The flat lid of an equipment cabinet rests on flanges at its sides but has nothing under its front and rear edges. This part supports one such edge. Take the panel's inner face as y = 0 with y inward, the lid's underside as z = 0, and x = 0 at mid-width.

- Joined to a 1.5 mm steel panel, with no mark on its outer face.
- The side flanges' tops also lie at z = 0, and their inner edges at x = ±232. The part must go in between them.
- An M3 lid screw comes down at x = 0, y = 10 and needs a thread.
- A 5.5 kg tool may lie on the lid.
- Devices on the panel reach up to z = −25.
- 600 a year, two to a cabinet.

A shelf along a thin panel has to hold the lid level and stiffen the panel's edge. An angle of 1.52 mm DC01 steel does both: laser cut, bent once, and spot welded to the panel through its upright leg. A pointed electrode would dent the outer face, and powder coating doesn't hide a dent. So a broad, flat copper electrode bears on that side, and the faint print that it leaves is sanded flush before coating.

Both legs are 18 mm. The upright one ends 7 mm above the panel's devices. The length of 462 mm leaves 1 mm at each end between the side flanges, enough for the welder to set it level with them.

The lid's screw needs more thread than 1.52 mm of sheet gives, so the top leg has a 4.2 mm hole for a pressed-in M3 nut. With its centre 10 mm from the panel, the nut's 6.3 mm body stays 3.8 mm clear of the bend and 4.8 mm from the free edge.

CAD program (OpenSCAD, mm):

```openscad
// Lid ledge.

$fn = 96;

WIDTH = 500;
SHEET = 1.52;  // all sheet metal, and its inner bend radius
FLANGE = 18;
FLANGE_HOLE = 10;
LEDGE_L = WIDTH - 2 * FLANGE - 2;
CLINCH_SHANK = 4.2;
eps = 0.01;

function arc(centre, r, from, to, steps = $fn / 4) =
    [for (i = [0:steps])
        let (a = from + (to - from) * i / steps)
        centre + r * [cos(a), sin(a)]];

// The section of a sheet with a square bend, its outer corner at the origin.
module folded() {
    bend = [2 * SHEET, -2 * SHEET];
    polygon(concat(
        [[FLANGE, 0]],
        arc(bend, 2 * SHEET, 90, 180),
        [[0, -FLANGE], [SHEET, -FLANGE]],
        arc(bend, SHEET, 180, 90),
        [[FLANGE, -SHEET]]
    ));
}

// an angle behind the front and the rear panel that carries the lid
module ledge() {
    difference() {
        rotate([90, 0, 90])
            linear_extrude(height = LEDGE_L, center = true)
                folded();
        translate([0, FLANGE_HOLE, -SHEET - eps])
            cylinder(d = CLINCH_SHANK, h = SHEET + 2 * eps);
    }
}

ledge();
```
